- Back, sides and door frame of an outdoor cabinet for a chiller's motor starters.
- Datum: middle of the front's lower edge; x toward the control cabinet, depth counted backward.
- Floor and roof plates, 780 × 340 mm and 4 mm thick, are welded on; overall height 925 mm. At the front each is folded 54 mm toward the other, as a sill 679 mm wide that stands between the body's returns and carries the door's seal there. The floor's back edge is turned up 95 mm over a width of 680 mm, and closes the back there.
- A mounting plate 680 mm wide, with about 34 kg of switchgear, is welded in 310 mm deep.
- Door: 730 × 870 mm, hinged at x = 382, with a 15 mm foam seal whose inner edges are 680 mm apart.
- Cooling: a filter fan low on the +x side, an outlet filter high on the other. Both snap into 124 mm square openings in 2 mm sheet.
- Two wire conduits leave on the +x side, 125 mm deep, 790 and 860 mm up, through grommets for 40 mm holes.
- 60 a year.

Fewest seams means fewest leaks, so back, sides and front returns are a single sheet with four folds. It is S235, 2 mm thick, which the snap-in filters need and which welds to floor, roof and hinges. Laser and press brake suit 60 a year.

The back is 780 mm wide and the sides 340 mm deep. The sheet is 917 mm high, to stand between the two 4 mm plates. Each front edge returns 50 mm inward. That leaves a 680 mm opening, gives the seal its 15 mm land, and leaves room outside it for the hinges.

A notch 681 mm wide at the foot of the back takes the floor's upturned edge. The 124 mm openings are centred 170 mm up on the +x side and 760 mm up on the other, so air crosses the gear from low to high. Two 40 mm holes take the grommets. The body is powder-coated after welding.

CAD program (OpenSCAD, mm):

```openscad
// Power cabinet body.

$fn = 96;

FRAME_T = 4;
SHEET_T = 2;
MID_Z = 1125;
SKID_HIGH = 200;
CABINET_WIDE = 780;
CABINET_DEEP = 340;
CABINET_HIGH = MID_Z - SKID_HIGH;
CABINET_RETURN = 50;
VENT = 124;
VENT_DEPTH = 205;
VENT_Z = [170, 760];
MOUNT_Y = -310;
GLAND_WALL = [680, 95];
LINK_DEPTH = 185;
LINK_Z = [860, 790];  // mains, control
GROMMET_HOLE = 40;

eps = 0.01;
half = CABINET_WIDE / 2;

function bend_radius(t) = t < 6 ? t : 1.5 * t;

// The cabinet's outline, inset and with its corners rounded.
module outline(inset, radius) {
    offset(r = radius)
        offset(delta = -inset - radius)
            translate([-half, -CABINET_DEEP])
                square([CABINET_WIDE, CABINET_DEEP]);
}

// The folded sheet: back, sides and front returns.
module section() {
    r = bend_radius(SHEET_T);
    opening = CABINET_WIDE - 2 * CABINET_RETURN;
    difference() {
        outline(0, r + SHEET_T);
        outline(SHEET_T, r);
        translate([-opening / 2, -SHEET_T - eps])
            square([opening, SHEET_T + 2 * eps]);
    }
}

// Drawn as a mirror image, with the wires' exit and the air inlet on the -x side; the last lines bring them to +x.
module cabinet_body() {
    difference() {
        translate([0, 0, FRAME_T])
            linear_extrude(CABINET_HIGH - 2 * FRAME_T)
                section();

        // notch for the floor's upturned edge
        translate([-GLAND_WALL[0] / 2 - 0.5, -CABINET_DEEP - eps, 0])
            cube([GLAND_WALL[0] + 1, SHEET_T + 2 * eps, GLAND_WALL[1] + 0.5]);

        // vents
        for (i = [0, 1])
            translate([(2 * i - 1) * half, MOUNT_Y + VENT_DEPTH, VENT_Z[i]])
                cube([2 * (SHEET_T + eps), VENT, VENT], center = true);

        // grommet holes
        for (z = LINK_Z)
            translate([-half - eps, MOUNT_Y + LINK_DEPTH, z])
                rotate([0, 90, 0])
                    cylinder(d = GROMMET_HOLE, h = SHEET_T + 2 * eps);
    }
}

mirror([1, 0, 0])
    cabinet_body();
```
